This is the long side member of a laser cutter's table, one left and one right, 200 a year. Lengths are from its middle, positive to the front.

It lies on four steel cross tubes, each 100 mm wide, at −1920, −1240, 340 and 1920, with their tops 140 mm below the table's cover level. Covers rest on it at both ends. The rear one takes an M4 screw from above at −1240, on the rail's centreline. Its outer face, 875 mm from the table's centreline, carries sheet guards with M5 screws at half height: −1907, −1387, −867, −347, −175, 5, 177, 697, 1217 and 1737. Slat supports reach out to 790 mm from the centreline. At 1930 the M8 nut of a ball transfer hangs 7 mm below the front cover; it is centred 786 mm from the centreline and measures 15 mm across its corners.

A sheet let down askew can put 3 kN midway between supports. Slag and heat reach the inner side.

The height is fixed at 140 mm by the cross tubes and the cover level, and the width can't exceed 81.5 mm, because the ball transfer's nut reaches out to 793.5 mm. An 80 x 140 x 5 hollow section in S235 fits and leaves 5 mm to the slat supports, but only 1.5 mm to the nut. It is sawn to 3940 mm, flush with the outer faces of the end cross tubes, and welds to them.

The longest span is 1580 mm. There 3 kN gives 1185 N m; with a section modulus of 74 cm³ that is 16 MPa, and the rail bends 0.2 mm.

The 5 mm wall also holds the threads: about six turns of M5 in the outer face and seven of M4 for the cover. The guards' holes aren't symmetrical along the rail, so it can't be turned end for end to suit the other side. It is rolled over instead, and for that the M4 hole is made in both top and bottom. One piece then serves left and right.

CAD program (FreeCAD, mm):

```python
"""Table rail."""

import FreeCAD as App
import Part
from FreeCAD import Vector

BED_LENGTH = 4160
BED_X = -BED_LENGTH / 2
TABLE_RAIL = (80, 140, 5)
TABLE_RAIL_LENGTH = 3940
GUARD_LENGTH = 1820
GUARD_SCREWS = (-780, -260, 260, 780)
GUARD_SEAM = 2
SHORT_GUARD, SHORT_GUARD_X, SHORT_GUARD_SCREWS = 260, -2165, (-90, 90)
GUARDS_X = [SHORT_GUARD_X + way * ((SHORT_GUARD + GUARD_LENGTH) / 2 + GUARD_SEAM) for way in (-1, 1)]
DECK_SCREW = 840
UP = Vector(0, 0, 1)
DOWN = Vector(0, 0, -1)
NEAR = Vector(0, -1, 0)


def both(half):
    return -half, half


def holes(points, d, way, depth):
    return [Part.makeCylinder(d / 2, depth, Vector(*p), way) for p in points]


def rounded_bar(width, height, radius, length):
    bar = Part.makeBox(length, width, height, Vector(-length / 2, -width / 2, -height / 2))
    return bar.makeFillet(radius, [e for e in bar.Edges if e.BoundBox.XLength > length / 2])


def tube(size, length):
    """EN 10219 hollow section along x."""
    width, height, wall = size
    outside = rounded_bar(width, height, 2 * wall, length)
    inside = rounded_bar(width - 2 * wall, height - 2 * wall, wall, length)
    return outside.cut(inside)


GUARD_SCREWS_X = [middle + x for middle in GUARDS_X for x in GUARD_SCREWS] + [SHORT_GUARD_X + x for x in SHORT_GUARD_SCREWS]

width, height, wall = TABLE_RAIL
rail = tube(TABLE_RAIL, TABLE_RAIL_LENGTH)
screws = holes([(x - BED_X, width / 2, 0) for x in GUARD_SCREWS_X], 5, NEAR, wall)
for z, way in zip(both(height / 2), (UP, DOWN)):
    screws += holes([(BED_X + DECK_SCREW, 0, z)], 4, way, wall)

result = rail.cut(screws)
Part.show(result)
```
